The head of a wearable support strut, on the wearer's right, is dressed in a soft hood in two halves. This is the half toward the spine.

Datum: the lever's hinge axis, at its mid-plane.

- It lies on a hard former whose side is 22.9 mm out. The former's corners are (behind, above): 59, 61.5; −39, 29; −39, −18; 1, −40, all well rounded.
- It is sewn to a sleeve 68 mm below.
- A lever 16 mm wide swings along the mid-plane. From 44 mm along it is 23 mm wide. If it flies up unheld, it overshoots its upper stop and this wide end dips about 6 mm into the hood's top; the former is cut back there to 16 mm from the mid-plane. Brush tape and a zip, each 19.4 mm wide, are sewn to both halves and close the gap between them.
- A 16 mm button, 38 behind and 14 below, comes out to 23.65 mm when set, and must then look flush.
- An 8 mm post, 41 behind and 52 below, has a 12 mm flange whose underside is 24 mm out.
- Dust, sweat, rubbing.
- 240 a year.

A flat cut cloth would pucker over this rounded shape, so I form the fabric to it. At 1 mm thick it lies over the former with its outside at 24 mm. That is where the post's flange sits, so the post keeps the hood on the strut without a fastener of its own. It doesn't clamp it: the cloth has 0.1 mm of play over the former, and more under the flange's rear, where the side rounds off. The set button ends 0.35 mm below the flat of the side. The rounding starts 40 mm behind the hinge, so at its hole's rear edge the button stands 0.9 mm proud. It looks flush to within 1 mm.

The edges between side and rim are rounded to 20 mm, which the fabric can follow, and nothing snags.

Toward the other half it stops 9.5 mm from the mid-plane. This leaves 1.5 mm beside the lever. The lever's wide end, if it flies up, pushes each edge 2 mm aside, and the former leaves room for that. Tapes 19.4 mm wide would lap each edge by only 0.2 mm, which no seam can hold; it takes about 6 mm. So I ask the tapes' designer for a zip 31 mm wide and a brush tape 37 mm wide. They are sewn on the outside, as the 0.1 mm under the cloth has no room for them. The brush tape is the wider one because it runs over the nose. There the lever's wide end, which reaches 11.5 mm from the mid-plane, passes only 0.8 mm over the hood's edges on every lift, and would scrape a woven band sewn along them. The brush tape's two bands therefore lie from 12.5 to 18.5 mm from the mid-plane, and the wide end meets only the soft pile, 12.5 mm long on each side. The lower edge is cut level for the sleeve's seam.

The button's hole is 18 mm, 1 mm clear all round; the post's is 8.5 mm, well covered by the 12 mm flange. A shallow stitch line, 2 mm wide, follows the nose.

The model, in build123d:

```python
"""Right inner hood half. The half toward the spine: the park button shows in it, and the strap post's flange holds it to the strut.

The origin lies on the mid-plane at the sleeve's seam, 41 mm behind the hinge axis and 68 mm below it; x points behind, z up.
On the wearer's right strut the half toward the spine is the left one, on -y.
"""

from math import atan2, cos, tan
from build123d import *

POST_D = 8
TUBE_TOP = 347
HINGE_HEIGHT, HEAD_REACH = 391, 41
FORK_GAP = 18.3
CHEEK_T = 3
CROSS_BOLT_DROP = 8
PARK_BAR = (38, -14)
PARK_BUTTON_D = 16
LEAD_IN = 0.5
SLEEVE_FRONT, SLEEVE_REAR, SLEEVE_W, SLEEVE_T = -41, 19, 48, 1
SLEEVE_SEAM = 323
HOOD_CROWN, HOOD_CROWN_R, HOOD_THROAT, HOOD_THROAT_R, HOOD_EDGE = 454, 36, 350, 6, 20  # two pressed halves
NOSE_X, NOSE_LOW, NOSE_HIGH, NOSE_R = -81, 372, 421, 22
NOSE_SEAM, SEAM_W, SEAM_DEPTH = 11, 2, 0.4
HOOD_SLIT = 19


def rounded_outline(*corners):
    """A face through (x, y, corner radius) points."""
    with BuildSketch(mode=Mode.PRIVATE) as outline:
        Polygon(*[corner[:2] for corner in corners], align=None)
        for x, y, radius in corners:
            if radius:
                fillet(outline.vertices().sort_by_distance((x, y))[0], radius)
    return outline.sketch


FORK_SEAT = HINGE_HEIGHT - TUBE_TOP
FORK_W = FORK_GAP + 2 * CHEEK_T
ON_CHEEK = Plane((-HEAD_REACH, -FORK_W / 2, HINGE_HEIGHT - SLEEVE_SEAM), (1, 0, 0), (0, -1, 0))  # the head's left cheek, seen from the hood
POST_PLACE = (HEAD_REACH, -FORK_SEAT - CROSS_BOLT_DROP)
HOOD_HOLES = ((PARK_BAR, PARK_BUTTON_D + 2), (POST_PLACE, POST_D + LEAD_IN))


def hood_side(inset):
    """The hood's outline; an inset one runs on past the opening."""
    top = atan2(HOOD_CROWN - NOSE_HIGH, SLEEVE_REAR - NOSE_X)
    under = atan2(NOSE_LOW - HOOD_THROAT, SLEEVE_FRONT - NOSE_X)
    past = 1 if inset > 0 else 0
    return rounded_outline(
        (SLEEVE_REAR - inset, -past, 0),
        (SLEEVE_REAR - inset, HOOD_CROWN - SLEEVE_SEAM - inset / cos(top) - inset * tan(top), HOOD_CROWN_R - inset),
        (NOSE_X + inset, NOSE_HIGH - SLEEVE_SEAM - inset / cos(top) + inset * tan(top), NOSE_R - inset),
        (NOSE_X + inset, NOSE_LOW - SLEEVE_SEAM + inset / cos(under) - inset * tan(under), NOSE_R - inset),
        (SLEEVE_FRONT + inset, HOOD_THROAT - SLEEVE_SEAM + inset / cos(under) - inset * tan(under), HOOD_THROAT_R + inset),
        (SLEEVE_FRONT + inset, -past, 0))


def hood_form(inset):
    """The left half of the hood as a solid, or with an inset the room in it."""
    with BuildPart(mode=Mode.PRIVATE) as form:
        extrude(Plane.XZ * hood_side(inset), SLEEVE_W / 2 - inset)
        cheek = form.faces().sort_by(Axis.Y)[0].edges()
        fillet(cheek.sort_by(Axis.Z)[1:], HOOD_EDGE - inset)
    return form.part


def make_left_hood_half():
    """The hood belongs to the strut alone: the lever swings in the slit between its halves."""
    with BuildPart() as half:
        add(hood_form(0))
        with Locations((NOSE_X + NOSE_SEAM, 0, 0)):  # the stitching round the nose
            Box(SEAM_W, 2 * SLEEVE_W, 2 * HOOD_CROWN, mode=Mode.SUBTRACT)
        add(hood_form(SEAM_DEPTH))
        add(hood_form(SLEEVE_T), mode=Mode.SUBTRACT)
        split(bisect_by=Plane.XZ.offset(HOOD_SLIT / 2))
        split(bisect_by=Plane.XY)
    return half.part


blank = make_left_hood_half()
with BuildPart() as half:
    add(blank)
    for place, diameter in HOOD_HOLES:
        with Locations(ON_CHEEK), Locations(place):
            Hole(diameter / 2)

result = half.part
```
